This base carries a 55 kg indoor robot (2,000 a year) inside a bowed wall 502 × 542 mm. From its centre (x across, y rearward, mm) it takes M10 castor stems at (±120, ±184), whose wheels swivel 3 mm below with 22 mm trail; M8 posts at (±160, −150), (0, 190), screwed from below; M6 link bolts at (±122/±146, −101); M8 spring bolts at (±121/±147, 52); M6 battery stops at (0, −85), (0, 165), (±85, −45), (±85, 125) and rods at (±82, −116), (±82, 100); 3.5 mm wall screws at (±88, ±231), (±182, ±170); M5 skirt screws at (±73, ±247), (±205, ±112); M6 bumper screws at (±45, −207); floor sensors, on M2 screws, at (±161, −209); and a cable at (0, −238). Wheels of 170 mm at x ±162 to ±213, y = 0, come out sideways, their carriers move through it at x ±108 to ±160, y −39 to 23, and 5 mm motor leads at x ±96 need 16 mm of room inboard, measured from their middle.

Many holes in one flat part, at 2,000 a year, suit laser cutting. I take 6 mm S235, tapped for M2, M5 and M6, and powder-coated. The four M2 threads need 1.6 mm core holes, too small to laser-cut through 6 mm, so these are drilled.

Thickness follows from the posts. Castors swing under the front posts' screws, so the heads must lie flush. An M8 countersink is about 4.5 mm deep, which a 4 mm plate can't hold; 6 mm leaves 1.5 mm above it.

The wheel openings run out through the sides, so a wheel leaves without lifting the robot off it. They reach y ±92, 7 mm beyond the tyre. A notch to x ±80 gives the motor lead its room, and leaves a waist 160 mm wide. Half the loaded weight, 270 N, on castors turned outward, 206 mm away, gives 55,600 Nmm. Over a section modulus of 160 × 6²/6 = 960 mm³ that is 58 MPa, well below yield.

The outline is 494 × 534 mm and follows the wall with about 4 mm to spare.

The model, in CadQuery:

```python
"""Chassis plate."""

import math
import cadquery as cq

BODY_PLAN = (235, 255, 410, 370, 140)
POSTS = [(-160, -150), (160, -150), (0, 190)]
CHASSIS_T, CHASSIS_OUT = 6, 12
CASTOR_X = 120
CASTOR_Y = 184
SHELL_FEET = [(88, 231), (182, 170)]  # these and the hangers stand in each quarter
HANGERS = [(73, 247), (205, 112)]
FEELER_SCREWS, FEELER_CABLE_Y = [(-45, -207), (45, -207)], -238
CORNER_CLIFF = (161, -209)
CLIFF_HOLES = 15
CLIFF_EYE = 8
TRACK = 380
WHEEL_D = 170
COVER_IN = -28
CLAMP_X = 134
CLAMP_HALF = 19
CLAMP_SCREWS = (24, 26)
LINK_L = 60
SEAT_BOLT_Y = -13
PIVOT_Y = -28
SEAT_Y = PIVOT_Y - LINK_L
BRACKET_W = 52
SPRING_X, SPRING_Y = 13, 52
BATTERY_Y = 40
BATTERY_RODS = (164, 216, 0, -8)
BATTERY_STOPS = [(x, BATTERY_Y + way * y) for x, y in ((0, 125), (-85, 85), (85, 85)) for way in (-1, 1)]
MOTOR_LEAD_AT = (96, 12)
MOTOR_LEAD_ROOM = 16
CLEAR = {2: 2.4, 3: 3.4, 4: 4.5, 6: 6.6, 8: 9, 10: 11}


def both_sides(places, way=1):
    return [(side * x, way * y) for x, y in places for side in (-1, 1)]


def quarters(places):
    return both_sides(places, -1) + both_sides(places)


def square(across, along, x=0, y=0):
    """The corners of a hole pattern."""
    return [(x + i * across / 2, y + j * along / 2) for i in (-1, 1) for j in (-1, 1)]


def plan_arcs(plan):
    """The eight tangent arcs of a plan: centre, radius, first angle, last angle."""
    half_w, half_l, side_r, end_r, corner_r = plan
    side, end = cq.Vector(half_w - side_r, 0), cq.Vector(0, half_l - end_r)
    span, way = (end - side).Length, (end - side).normalized()
    along = ((side_r - corner_r) ** 2 - (end_r - corner_r) ** 2 + span ** 2) / (2 * span)
    corner = side + way * along + cq.Vector(-way.y, way.x) * math.sqrt((side_r - corner_r) ** 2 - along ** 2)
    a, b = (math.degrees(math.atan2((corner - c).y, (corner - c).x)) for c in (side, end))
    half = [(side, side_r, -a, a), (corner, corner_r, a, b), (end, end_r, b, 180 - b), (cq.Vector(-corner.x, corner.y), corner_r, 180 - b, 180 - a)]
    return half + [(c * -1, r, first + 180, last + 180) for c, r, first, last in half]


def plan_outline(out, plan=BODY_PLAN):
    def at(centre, radius, angle):
        turn = math.radians(angle)
        return (centre.x + (radius + out) * math.cos(turn), centre.y + (radius + out) * math.sin(turn))

    arcs = plan_arcs(plan)
    sketch = cq.Workplane("XY").moveTo(*at(*arcs[0][:3]))
    for c, r, first, last in arcs:
        sketch = sketch.threePointArc(at(c, r, (first + last) / 2), at(c, r, last))
    return sketch.close()


CASTORS = quarters([(CASTOR_X, CASTOR_Y)])
CLIFF_SCREWS = [
    (x + way * CLIFF_HOLES / 2 * math.cos(math.radians(45)), y + way * CLIFF_HOLES / 2 * math.sin(math.copysign(math.radians(45), x)))
    for x, y in both_sides([CORNER_CLIFF]) for way in (-1, 1)
]
SEAT_BOLTS = [(side * CLAMP_X + way * CLAMP_SCREWS[0] / 2, SEAT_Y + SEAT_BOLT_Y) for side in (-1, 1) for way in (-1, 1)]
GUIDE_BOLTS = [(side * CLAMP_X + way * SPRING_X, SPRING_Y) for side in (-1, 1) for way in (-1, 1)]
HEADS = {"ISO7380": {3: (5.7, 1.65), 4: (7.6, 2.2), 6: (10.5, 3.3)}, "ISO4762": {6: (10, 6), 8: (13, 8)}, "ISO7045": {2: (4, 1.6)},
         "TAPPING": {2.9: (5.5, 2.4), 3.5: (6.6, 2.9), 4.2: (8, 3.5)}, "ISO10642": {3: (6.72, 0), 8: (17.92, 0)}, "ISO4017": {8: (13, 5.3)}, "ISO4026": {4: (4, 0)}}

inner, middle, outer = CLAMP_X - BRACKET_W / 2 - 3, TRACK / 2 + COVER_IN - 2, BODY_PLAN[0] + 2 * CHASSIS_OUT
reach, front, back, lead = WHEEL_D / 2 + 7, PIVOT_Y - 15, CLAMP_HALF + 12, MOTOR_LEAD_AT[0] - MOTOR_LEAD_ROOM

# room for wheel, axle block and motor lead; it is open, so that the wheel comes out sideways
room = (
    cq.Workplane("XY")
    .polyline([(inner, front), (middle, front), (middle, -reach), (outer, -reach), (outer, reach), (middle, reach), (middle, back), (inner, back),
               (inner, 9), (lead, 9), (lead, -9), (inner, -9)])
    .close()
    .extrude(CHASSIS_T)
    .edges("|Z")
    .fillet(4)
)

plate = (
    plan_outline(CHASSIS_OUT)
    .extrude(CHASSIS_T)
    .cut(room)
    .cut(room.mirror("YZ"))
    .edges("|Z")
    .filter(lambda e: abs(e.Center().x) > TRACK / 2 and abs(e.Center().y) < reach + 1)
    .fillet(4)
)

plate = (
    plate.faces(">Z").workplane(origin=(0, 0, 0))
    .pushPoints(CASTORS).hole(CLEAR[10])
    .pushPoints(GUIDE_BOLTS).hole(CLEAR[8])
    .pushPoints(SEAT_BOLTS).hole(CLEAR[6])
    .pushPoints([(0, FEELER_CABLE_Y)]).hole(20)
    .pushPoints(quarters(SHELL_FEET)).hole(CLEAR[4])
    .pushPoints(quarters(HANGERS)).hole(5)
    .pushPoints(FEELER_SCREWS + BATTERY_STOPS + square(*BATTERY_RODS)).hole(6)
    .pushPoints(both_sides([CORNER_CLIFF])).hole(CLIFF_EYE)
    .pushPoints(CLIFF_SCREWS).hole(2)
)

# ISO 10642 M8: the castors swivel under the heads
underside = cq.Plane(origin=(0, 0, 0), xDir=(1, 0, 0), normal=(0, 0, -1))
plate = (
    cq.Workplane(underside)
    .add(plate.val())
    .pushPoints([(x, -y) for x, y in POSTS])  # y runs backwards on the underside
    .cskHole(CLEAR[8], HEADS["ISO10642"][8][0], 90)
)

result = plate
```
